When one drawer opens, this strip on its right wall lifts the sliding bars above it and holds down those below, which locks the other drawers. 8,000 a year.

Datum: the wall's front lower corner, drawer shut; the wall is 362 mm long and 12 mm thick. The gap to the case is 13.1 mm. Fixed to the bars, 10 mm round steel pins reach from the case to 2.4 mm short of the wall, 60 to 70 mm behind the datum. The pin to be lifted has its underside at height 31.5 or 33.5, depending on the drawer. Another pin, which must be passed over, has its top at 18.5 or 20.5.

Lift the upper pin 10 to 15 mm early in the travel and hold it up for the full 250 mm. When a lower drawer is open, a raised pin, its centre at height 25 to 29, must stop the strip's front end against a 133 N pull. When a higher drawer is open, its strip must hold the pin that it passed over down, so that under the same 133 N pull the pin over this strip cannot rise far enough to let it by. The drawer must also go back in after being taken out.

The strip is a cam that slides under a pin, so it needs a hard, smooth edge: beech, routed from planed strip and oiled. At 11 mm thick it leaves 2.1 mm to the case and overlaps the pins by 8.6 mm.

Set with its underside at height 23, it passes 2.5 or 4.5 mm over the lower pin. With this drawer open, the bars below can rise no further than that. A lower drawer has to lift them at least 11.5 mm, so its ramp jams under its pin within 21 mm of travel. A 133 N pull then lifts the bars with at most 133 × 28 / 15, about 250 N. At beech's 10 MPa or so across the grain, over 8.6 mm of pin, that dents the open drawer's strip by about 0.2 mm; the pin would have to rise at least 7 mm more to let the lower drawer by. The blunt nose is 7 mm high, so its corner is at 30, 1.5 mm under the lowest pin to be lifted, and a raised pin's centre meets its flat end. The ramp climbs 15 mm in 28 mm, about 28°, to a full height of 22 mm. The lift is 11.5 or 13.5 mm.

The nose starts 2 mm behind the pin. With 280 mm of length, the flat top still reaches 4 mm past the pin at full travel. The same ramp at the tail lifts the pin when the drawer is put back.

Three countersunk holes are spaced unevenly, so the strip cannot be fitted upside down.

The model, in FreeCAD:

```python
"""Wedge. The nose ramp lifts a lock bar as the drawer opens; the tail ramp lets the drawer be put in.

The origin is the front lower corner of the outer face: 72 mm behind the datum, 23 above it and 11 out from the wall.
x runs to the rear, y up and z towards the case.
"""

import FreeCAD as App
import Part
from FreeCAD import Vector

WEDGE_L, WEDGE_H, WEDGE_T = 280, 22, 11
WEDGE_NOSE = 7
WEDGE_RAMP = 28
WEDGE_HOLES = (35, 115, 225)  # uneven, so that it fits one way up only
CLEAR = 4
SINK = 7.2

outline = Part.makePolygon([
    Vector(0, 0, 0), Vector(WEDGE_L, 0, 0), Vector(WEDGE_L, WEDGE_NOSE, 0),
    Vector(WEDGE_L - WEDGE_RAMP, WEDGE_H, 0), Vector(WEDGE_RAMP, WEDGE_H, 0),
    Vector(0, WEDGE_NOSE, 0), Vector(0, 0, 0),
])
wedge = Part.Face(outline).extrude(Vector(0, 0, -WEDGE_T))

down = Vector(0, 0, -1)
for x in WEDGE_HOLES:
    top = Vector(x, WEDGE_H / 2, 0)
    wedge = wedge.cut(Part.makeCylinder(CLEAR / 2, WEDGE_T, top, down))
    # 90 degree countersink: as deep as its radius
    wedge = wedge.cut(Part.makeCone(SINK / 2, 0, SINK / 2, top, down))

result = wedge
Part.show(result)
```
